A vertical slide runs on two profile rails, each carried by a welded tube post whose face is neither flat nor straight enough for it. This part goes between rail and post. Both rails must end up in one plane and parallel.

Datum: the rail's centreline and its underside.
- Rail: 20 mm wide, 930 mm long, with sixteen M5 screws at 60 mm pitch, the first 15 mm from the end. They reach 7 mm below the underside.
- Post: its face lies 8 mm below the underside and extends 30 mm to the inner side of the centreline and 20 mm to the outer. The last 5 mm on each side is a rounded corner.
- Ball blocks: their skirts pass 4.6 mm above the underside.
- Clamp, on one of the rails: its feet pass 2.5 mm above the underside, on both sides of the rail.

If the slide is forced against its stop, one block pushes the rail sideways with 3.8 kN over about 50 mm. In normal work a block pulls with 0.52 kN. We build 300 of these a year, for indoor use.

Flatness has to come after welding, so the pad is a bar with metal to spare. I saw it from 25 x 10 mm S235 flat, weld it to the post, and mill both posts' pads in one program.

Milling leaves a seat 8 mm above the post and a lip along the inner edge, 4 mm wide and 1.5 mm high. The rail is pushed against this lip, which makes it straight without a gauge. The lip ends 3.1 mm below the passing blocks and 1 mm below the clamp's feet. At 3.8 kN it bears 3,800/(50 x 1.5) = 51 MPa, well within S235. It stops the rail one way only. The stop twists the slide, so at each height one rail is pushed onto its lip and the other off it, held by its screws' grip alone. Should that slip, the first lip takes both pushes: 7,600/(50 x 1.5) = 101 MPa, still well within S235. But the rail that slipped is then off its lip and may no longer be parallel to the other: its screws must be slackened, the rail pushed back against the lip and the screws tightened again.

Sixteen M5 holes at 60 mm pitch follow the rail. They are tapped after milling, and the 8 mm under the seat holds the full 7 mm of screw. The pad reaches 14 mm to the lip's side and 11 mm to the other, so there is room for a weld on both sides of it: 11 mm of flat face beside the lip, and 4 mm on the outer side, enough for a 3 mm fillet.

CAD program (OpenSCAD, mm):

```openscad
// Rail pad. x = 0 is the rail's centreline, with the inner side on +x; z = 0 is the post's face, 8 below the rail's underside.

$fn = 96;
eps = 0.01;

RAIL_L = 930;
RAIL_W = 20;
RAIL_PITCH = 60;
RAIL_HOLES = 16;
RAIL_SPOTS = [for (k = [0 : RAIL_HOLES - 1]) (k - (RAIL_HOLES - 1) / 2) * RAIL_PITCH];
// flat bar, milled to a seat with a datum lip
PAD_W = 25;
PAD_STOCK = 10;
PAD_T = 8;
PAD_LIP = 4;
PAD_TOP = 9.5;
PAD_X = RAIL_W / 2 + PAD_LIP - PAD_W / 2;

module pad() {
    difference() {
        translate([PAD_X - PAD_W / 2, -RAIL_L / 2, 0])
            cube([PAD_W, RAIL_L, PAD_TOP]);
        translate([RAIL_W / 2 - PAD_W, -RAIL_L / 2 - eps, PAD_T])
            cube([PAD_W, RAIL_L + 2 * eps, PAD_STOCK]);
        // drawn at the thread's full 5 mm; the taps run on into the post's wall
        for (y = RAIL_SPOTS)
            translate([0, y, -eps])
                cylinder(h = PAD_TOP + 2 * eps, r = 5 / 2);
    }
}

pad();
```
